A 230 g battery is strapped to the flat top of a small quadcopter and must neither slide nor chafe. Something has to lie between. Positions are from the deck's centre, x right, y toward the nose.

- Strap slots: inner edges at x ±19.5.
- Four screw heads, 5.7 mm across and nearly flush, at (±15.25, ±15.25). They must stay reachable.
- Two heads 1.65 mm high at (±17.5, −60), which the battery may overhang.
- Two more heads, 5.7 mm across and nearly flush, at (±17.5, 36), which must stay reachable. Between them the deck ends at y 36.
- A lead notch begins at y −54.5.
- Two 4 mm holes for antenna tubes, at (±10, −56), must stay open.
- Deck openings to keep free: a rear one from y −49.5 to −27.5, 16.6 mm wide and 26 mm at its middle; a front one from y 21.5 to 31.7, 12.8 mm wide; four triangles round the centre, points at 5.8 mm and bases at 13.6 mm.
- The battery presses with up to 16 N.
- 1,500 a year.

Foam grips the battery's wrap and spreads its load over the deck. I take self-adhesive sheet and die-cut it, so that outline and windows come out in one stroke and the pad needs no fasteners.

It is 2 mm thick, 0.35 mm more than the screw heads at the tail; whether the strap squeezes out that margin is to be tested. The width is 37.5 mm, 0.75 mm short of each strap slot, and the length runs from y −53.3 to 36, clear of the lead notch and 0.7 mm short of the tube holes.

Four notches in the sides come in to 3.5 mm from the screw centres. A head's radius is 2.85 mm, so a key reaches it with the pad in place. The windows follow the deck's openings but are cut slightly larger, so a pad stuck on a little askew still leaves them nearly free.

The model, in build123d:

```python
"""Battery pad."""

from build123d import *

PAD_T = 2
NOSE_EDGE_Y = 36
INSIDE_R = 1.1  # corners of the triangular windows
STACK = 30.5  # flight controller standard: 30.5 x 30.5, M3
PAD_X, PAD_GAP = 18.75, 3.5  # the gap keeps the stack screws free
PAD_NOTCH = [(PAD_X, -PAD_GAP, 1), (STACK / 2 - PAD_GAP, -PAD_GAP, 3.3), (STACK / 2 - PAD_GAP, PAD_GAP, 3.3), (PAD_X, PAD_GAP, 1)]
BATTERY_PAD = [(PAD_X, -53.3, 2), *[(x, y + end * STACK / 2, r) for end in (-1, 1) for x, y, r in PAD_NOTCH],
               (PAD_X, 28.5, 2.5), (11.3, 28.5, 1.5), (6.5, NOSE_EDGE_Y, 1)]
PAD_FRONT_WINDOW = [(8.5, 20, 2), (8.5, 27, 3), (4.5, 32.5, 2)]
PAD_REAR_WINDOW = [(8.6, -50, 1.5), (8.6, -40.3, 1.5), (13.7, -38.5, 1.5), (13.7, -33, 1.5), (8.6, -31.3, 1.5), (8.6, -26.3, 1.5)]
PAD_TRIANGLE = (5.2, 14.1)


def symmetric(half):
    """The whole outline from its right half."""
    return half + [(-x, y, r) for x, y, r in reversed(half) if x]


def nearest(sketch, *points):
    return [sketch.vertices().sort_by_distance((x, y, 0))[0] for x, y in points]


def outline(corners):
    """A face through the corners, each rounded by its radius."""
    with BuildSketch(mode=Mode.PRIVATE) as face:
        Polygon(*[(x, y) for x, y, _ in corners], align=None)
        for x, y, radius in corners:
            if radius:
                fillet(nearest(face, (x, y)), radius)
    return face.sketch


def triangle(apex, base):
    """One of the four windows round the X web."""
    return [(apex, 0, INSIDE_R), (base, apex - base, INSIDE_R), (base, base - apex, INSIDE_R)]


with BuildPart() as pad:
    with BuildSketch():
        add(outline(symmetric(BATTERY_PAD)))
        with PolarLocations(0, 4):
            add(outline(triangle(*PAD_TRIANGLE)), mode=Mode.SUBTRACT)
        add(outline(symmetric(PAD_FRONT_WINDOW)), mode=Mode.SUBTRACT)
        add(outline(symmetric(PAD_REAR_WINDOW)), mode=Mode.SUBTRACT)
    extrude(amount=PAD_T)

result = pad.part
```
